Four of these carry a robot over tiled, painted and foil-lined pool floors. The axle must run 81 mm above the floor.

Datum: the tyre's inner side, z = 0, on the axle; z points outward.
- Rim: 148 mm across from z 0 to 22, with its outer end bevelled by 1 mm.
- Twelve keys stand on the rim, evenly spaced: 7 mm wide, 1.8 high, z 6 to 11, ramped by 1.5 mm on their outer side.
- A wheel cover 141 mm across starts at z 22 and crowns to z 29.
- A fixed gear guard lies 1.1 mm inside z = 0.
- The next axle is 184.5 mm away.
- Torque: 5 N m at a stall. Load: up to 120 N when the robot is set down full of water.
- Chlorinated water, 10 to 35 °C, and sun.
- It must go on without glue.
- 80,000 a year.

Grip on wet tile calls for rubber, and chlorine and sun make it EPDM, pressed in a mould.

The bore is 0.6 % smaller than the rim, so the tyre sits tight, but I don't trust friction under water with the torque. Twelve closed pockets fit the rim's keys. A stall of 5 N m is 68 N at the rim, 5.6 N a key, and on about 8 mm² of flank that is 0.7 MPa. Because the pockets are closed on both sides, they also keep the tyre from creeping off. It is stretched on over the keys' ramps.

The tread is 32 mm wide, 10 more than the rim. The extra width turns inward as a lip of 142 mm bore, which covers the rim's end and leaves 0.5 mm round the cover. Sixty cross grooves, 6 mm wide and 2.6 deep, let water and sand out from under the tread. Nearly 5 mm of rubber stays beneath them, and 2.6 mm where a pocket lies below.

CAD program (CadQuery, mm):

```python
"""Tyre."""

from math import radians, tan
import cadquery as cq

DRAFT = 1
TYRE_STRETCH = 0.006
AXLE_Z = 81
TYRE_WIDTH = 32
TYRE_BORE = 142
TREAD_RIBS = 60
TREAD_DEPTH = 2.6
TREAD_GROOVE = 6
TYRE_PIPS, TYRE_PIP = 3, (2.5, 76)  # marks in the sidewall: across, and their radius
RIM_D = 148
RIM_WIDTH = 22
RIM_KEYS = 12  # each stands in a closed pocket of the tyre
KEY_WIDTH = 7
KEY_HEIGHT = 1.8
KEY_Z = (6, 11)


def lean(length, angle=DRAFT):
    return abs(length) * tan(radians(angle))


def rim_key():
    """It holds the tyre against turning and against sliding off; the tyre is stretched over its ramp."""
    rim, top, (low, high) = RIM_D / 2, RIM_D / 2 + KEY_HEIGHT, KEY_Z
    return (
        cq.Workplane("XY", origin=(0, 0, low))
        .moveTo((rim - 2.5 + top) / 2, 0)
        .rect(top - rim + 2.5, KEY_WIDTH)
        .extrude(high - low, taper=DRAFT)
        .faces(">Z")
        .edges(">X")
        .chamfer(KEY_HEIGHT - 0.3)
    )


groove_r = (TREAD_GROOVE**2 / 4 + TREAD_DEPTH**2) / (2 * TREAD_DEPTH)
seat = RIM_D / 2 * (1 - TYRE_STRETCH)
tyre = (
    cq.Workplane("XZ")
    .polyline([
        (seat, 0), (AXLE_Z, 0), (AXLE_Z, TYRE_WIDTH), (TYRE_BORE / 2 + 0.8, TYRE_WIDTH),
        (TYRE_BORE / 2, TYRE_WIDTH - 6), (TYRE_BORE / 2, RIM_WIDTH), (seat - 0.15, RIM_WIDTH),
    ])
    .close()
    .revolve(360, (0, 0, 0), (0, 1, 0))
)

grooves = (
    cq.Workplane("XY")
    .polarArray(AXLE_Z - TREAD_DEPTH + groove_r, 0, 360, TREAD_RIBS)
    .circle(groove_r)
    .extrude(TYRE_WIDTH)
)
tyre = tyre.cut(grooves)

key = rim_key().val()
keys = (
    cq.Workplane("XY")
    .polarArray(0, 180 / RIM_KEYS, 360, RIM_KEYS)
    .eachpoint(lambda loc: key.moved(loc), useLocalCoordinates=True)
)
tyre = tyre.cut(keys)

pip_r = TYRE_PIP[0] / 2
pip = cq.Solid.makeCone(pip_r, pip_r - lean(1, 10), 1, cq.Vector(0, 0, 0), cq.Vector(0, 0, -1))
pips = (
    cq.Workplane("XY", origin=(0, 0, TYRE_WIDTH))
    .polarArray(TYRE_PIP[1], 90 + 180 / TREAD_RIBS, 360, TYRE_PIPS)
    .eachpoint(lambda loc: pip.moved(loc), useLocalCoordinates=True)
)
tyre = tyre.cut(pips)

result = tyre
```
